Two pumps and a flow meter travel with a spraying drone's plastic tank when it is lifted out, and this part holds them to the tank's flat back. Take the point midway between the tank's two lower M5 inserts as datum. The inserts are at x = ±52 mm, z = 0 and 70, and the meter's foot shares their screws. The pumps lie end to end at z = -142. Each weighs 0.5 kg and has two M5 feet, at x = 112 and 144 on one side and mirrored on the other. A 16 mm hose socket on each pump points through to the back at x = ±80. The whole tank passes a frame opening that reaches to x = ±168. Rotor vibration and spilled pesticide are constant; 1,000 a year are needed.

All the fixing points lie in one plane, so a flat plate is enough and nothing has to be bent. I cut it by laser from 3 mm 5052-H32, which resists corrosion well, and anodise it. At this volume a stamping tool isn't needed.

The plate is a wide bar for the pumps with a narrower panel above it for the inserts. The bar is 308 mm wide, so it passes the frame opening with 14 mm a side. The screw holes are 5.5 mm, which lets the M5 screws find inserts in a moulded tank that varies a little. The hose sockets pass through 18 mm holes, 1 mm clear all round.

Two windows, 44 x 100 and 76 x 76 mm, take out about 80 g where little load runs. At the waist, 18 mm of metal stays on each side of the lower window. All outer corners are rounded at 6 mm and the windows at 16.

The part in FreeCAD (millimetres):

```python
"""Pump plate."""

import math

import FreeCAD as App
import Part
from FreeCAD import Vector

PUMP_Z = 133
PUMP_OUTLET_X, PUMP_FEET = 80, (112, 144)
PLATE_T = 3
PLATE_WINDOWS = [(200, 44, 100), (306, 76, 76)]
TANK_INSERTS = [(x, z) for x in (-52, 52) for z in (275, 345)]


def whole(half):
    """A plan that is symmetric about x = 0, anticlockwise, from its right half."""
    return [*half, *((-x, y) for x, y in reversed(half))]


def rounded_polygon(points, radius):
    """A closed wire through the points, with every corner rounded."""
    points = [Vector(x, y, 0) for x, y in points]
    corners = []
    for i, p in enumerate(points):
        a = (points[i - 1] - p).normalize()
        b = (points[(i + 1) % len(points)] - p).normalize()
        half_angle = a.getAngle(b) / 2
        setback = radius / math.tan(half_angle)
        middle = p + (a + b).normalize() * (radius / math.sin(half_angle) - radius)
        corners.append((p + a * setback, middle, p + b * setback))
    edges = []
    for i, (start, middle, end) in enumerate(corners):
        edges.append(Part.LineSegment(corners[i - 1][2], start).toShape())
        edges.append(Part.Arc(start, middle, end).toShape())
    return Part.Wire(edges)


def pump_plate_outline():
    """In (x, z), with the brief's datum at (0, 275): it hangs on the tank's four inserts, and carries the meter and both pumps."""
    half = [(PUMP_FEET[1] + 10, PUMP_Z - 10), (PUMP_FEET[1] + 10, PUMP_Z + 10), (64, PUMP_Z + 26), (40, PUMP_Z + 60), (64, 265), (64, 357)]
    wires = [rounded_polygon(whole([(64, PUMP_Z - 16), *half]), 6)]
    for z, wide, high in PLATE_WINDOWS:
        wires.append(rounded_polygon(whole([(wide / 2, z - high / 2), (wide / 2, z + high / 2)]), 16))
    for x, z in [*TANK_INSERTS, *((side * x, PUMP_Z) for x in PUMP_FEET for side in (1, -1))]:
        wires.append(Part.Wire(Part.makeCircle(5.5 / 2, Vector(x, z, 0))))
    for x, z in [(PUMP_OUTLET_X, PUMP_Z), (-PUMP_OUTLET_X, PUMP_Z)]:
        wires.append(Part.Wire(Part.makeCircle(9, Vector(x, z, 0))))
    return Part.makeFace(wires, "Part::FaceMakerBullseye")


def make_pump_plate():
    return pump_plate_outline().extrude(Vector(0, 0, PLATE_T))


result = make_pump_plate()
Part.show(result)
```
